This wheel drives one track of a small rover. Distances in mm from the track's centre plane, along the shaft.

- Shaft: steel hexagon, 2.6 across flats and 3.0 over corners, smooth. It comes from inboard and ends 6.5 outboard of the plane.
- Track: inner face at radius 16, 1.1 thick, with bars 1.2 high outside. Its windows are 3 × 3, at 6.49 pitch when stretched. Guide lugs 1.8 high stand inside from 2.3 to 4.3 each side of the plane.
- Torque 26 mN·m running, 150 mN·m at stall. Radial pull 6 N running, 9 N at stall. 211 rpm, both ways.
- A teacher must be able to pull the wheel off and push it back by hand. It must not creep off in use.
- The frame begins 14.5 inboard. Outboard there is room to 9.
- Teeth must not touch the floor.
- Straight-opening tool. 4,000 a year.

Sixteen teeth at 6.49 mm pitch give a pitch radius of 16.5 mm, which lies within the track's thickness. I mould the wheel in ABS, in one piece.

The teeth are 2.2 × 2.3 mm where they leave the ridge and narrow to 0.7 × 1.6 mm, so they enter the windows freely. Their tips lie at radius 18.0, and the track's bars at 18.3, so the teeth stay off the floor. A ridge 2.8 mm wide guides the lugs.

The hexagon bore is 2.66 mm across flats. It slides on easily and drives by the corners. Three ribs, 0.3 mm wide and 2.6 mm long, hold the wheel against creeping off. Their crests lie on a 2.5 mm circle, 0.1 mm under the shaft, and crush. I estimate 30 N of grip, to be tested. The circle is held to -0.05/+0.02 mm, as a wider band would leave some wheels loose.

The bore is blind, and its floor stops the shaft. The hub runs 13 mm inboard to support the wheel, and its bore widens slightly for draft.

CAD program (FreeCAD, mm):

```python
"""Sprocket."""

import FreeCAD as App
import Part
from FreeCAD import Vector
from math import cos, radians, sin, tan

DRAFT = 0.6
ROUND_DRAFT = 1
LEAD_IN, BLEND = 0.3, 0.5
SEAT_PLAY = 0.1
RIBS, RIB_W, RIB_L, RIB_RAMP, RIB_FIT, HEX_PLAY = 3, 0.3, 2.6, 0.5, 0.1, 0.06
TRACK_X = 43.5
RUNNING_BORE = 3.2
DRUM_W, RIM_WALL = 12, 1.3
WEB = 1.6
RIDGE_W, RIDGE_H = 2.8, 2
SPROCKET_R = 16
RIDGE_BITE = 0.1  # the ridges press this far into the taut track
SPROCKET_TEETH, TOOTH_H = 16, 2
TOOTH_ROOT, TOOTH_TIP = (2.4, 2.4), (0.7, 1.6)  # along the track, across it
SPROCKET_HUB_D, SPROCKET_HUB_OUT, HUB_BLEND = 6, 8.2, 0.8
SPROCKET_WEB_AT = 2  # outward from the teeth
SPROCKET_HUB_IN = 13
WEB_HOLES, WEB_HOLE_R, WEB_HOLE_D, WEB_COLLAR_D, WEB_COLLAR_H = 4, 8, 2.6, 5, 0.5
HEX_AF = 2.6
OUTPUT_SPAN = 100

ORIGIN, Z_AXIS = Vector(0, 0, 0), Vector(0, 0, 1)


def circles(shape):
    return [e for e in shape.Edges if isinstance(e.Curve, Part.Circle)]


def wheel_blank(radius, hub_d, hub_in, hub_out, web_at=0):
    """Hub, web, drum and the ridge that the track lies on."""
    lean = tan(radians(ROUND_DRAFT))
    drum, hub = radius - RIDGE_H, hub_d / 2

    def half(sign, hub_length):
        web = WEB / 2 + sign * web_at
        hub_end, rim_inside = hub - lean * (hub_length - web), drum - RIM_WALL + lean * (DRUM_W / 2 - web)
        outline = [(0, hub_length), (hub_end, hub_length), (hub, web), (drum - RIM_WALL, web), (rim_inside, DRUM_W / 2)]
        outline += [(drum - lean * DRUM_W / 2, DRUM_W / 2), (drum, RIDGE_W / 2), (radius + RIDGE_BITE, RIDGE_W / 2)]
        return [Vector(r, 0, sign * z) for r, z in outline]

    points = half(-1, hub_in) + half(1, hub_out)[::-1]
    section = Part.Face(Part.makePolygon(points + points[:1]))
    wheel = section.revolve(ORIGIN, Z_AXIS, 360)
    inside_corners = [
        e for e in circles(wheel)
        if abs(e.CenterOfMass.z) < DRUM_W / 2 - BLEND
        and any(abs(e.Curve.Radius - r) < 0.01 for r in (hub, drum - RIM_WALL, drum))
    ]
    return wheel.makeFillet(BLEND, inside_corners)


def rectangle(x, width, height):
    """Rectangle across the x axis."""
    y, z = width / 2, height / 2
    return Part.makePolygon([Vector(x, -y, -z), Vector(x, y, -z), Vector(x, y, z), Vector(x, -y, z), Vector(x, -y, -z)])


def hexagon(flat_r, z):
    """Hexagon around the z axis, with a corner on +x."""
    corner_r = flat_r / cos(radians(30))
    points = [Vector(corner_r * cos(radians(60 * i)), corner_r * sin(radians(60 * i)), z) for i in range(6)]
    return Part.makePolygon(points + points[:1])


def grip_ribs(body, shaft_r, bore_r, floor):
    """Ribs at the end of a blind bore up z, each with a ramp toward the mouth. Their crests are hollow, and lie on one circle that a pin gauges."""
    crest, root, start = shaft_r - RIB_FIT, bore_r + SEAT_PLAY, floor - RIB_L
    outline = [(crest, floor), (crest, start), (bore_r, start - RIB_RAMP), (root, start - RIB_RAMP), (root, floor), (crest, floor)]
    profile = Part.makePolygon([Vector(r, -RIB_W / 2, z) for r, z in outline])
    rib = Part.Face(profile).extrude(Vector(0, RIB_W, 0))
    ribs = [rib.rotated(ORIGIN, Z_AXIS, 30 + i * 360 / RIBS) for i in range(RIBS)]
    return body.multiFuse(ribs).cut(Part.makeCylinder(shaft_r - RIB_FIT / 2, floor))


sunk = 0.2
sprocket = wheel_blank(SPROCKET_R, SPROCKET_HUB_D, SPROCKET_HUB_IN, SPROCKET_HUB_OUT, SPROCKET_WEB_AT)
sprocket = sprocket.makeFillet(HUB_BLEND, [max(circles(sprocket), key=lambda e: e.CenterOfMass.z)])
sprocket = sprocket.makeChamfer(LEAD_IN, [min(circles(sprocket), key=lambda e: e.CenterOfMass.z)])

tooth = Part.makeLoft([rectangle(SPROCKET_R - sunk, *TOOTH_ROOT), rectangle(SPROCKET_R + TOOTH_H, *TOOTH_TIP)], True, True)
teeth = [tooth.rotated(ORIGIN, Z_AXIS, i * 360 / SPROCKET_TEETH) for i in range(SPROCKET_TEETH)]

collars, holes = [], []
for i in range(WEB_HOLES):
    angle = radians(360 / SPROCKET_TEETH + i * 360 / WEB_HOLES)
    at = Vector(WEB_HOLE_R * cos(angle), WEB_HOLE_R * sin(angle), SPROCKET_WEB_AT)
    collars.append(Part.makeCylinder(WEB_COLLAR_D / 2, WEB / 2 + WEB_COLLAR_H, at))
    holes.append(Part.makeCylinder(WEB_HOLE_D / 2, DRUM_W, at - Vector(0, 0, DRUM_W / 2)))
sprocket = sprocket.multiFuse(teeth + collars).cut(holes)

# The hexagon shaft, 3 mm over its corners, slides in, drives the wheel by them and stops on the bore's floor.
floor, bore = OUTPUT_SPAN / 2 - TRACK_X, (HEX_AF + HEX_PLAY) / 2
seat = hexagon(bore, 0)
sprocket = sprocket.cut(Part.Face(seat).extrude(Vector(0, 0, floor)))
mouth = hexagon(bore + SPROCKET_HUB_IN * tan(radians(DRAFT)), -SPROCKET_HUB_IN)
sprocket = sprocket.cut(Part.makeLoft([mouth, seat], True, True))
sprocket = sprocket.cut(Part.makeCone(RUNNING_BORE / 2 + LEAD_IN, RUNNING_BORE / 2 - LEAD_IN, 2 * LEAD_IN, Vector(0, 0, -SPROCKET_HUB_IN)))
sprocket = grip_ribs(sprocket, HEX_AF / 2, bore, floor)

result = sprocket.removeSplitter()
Part.show(result)
```
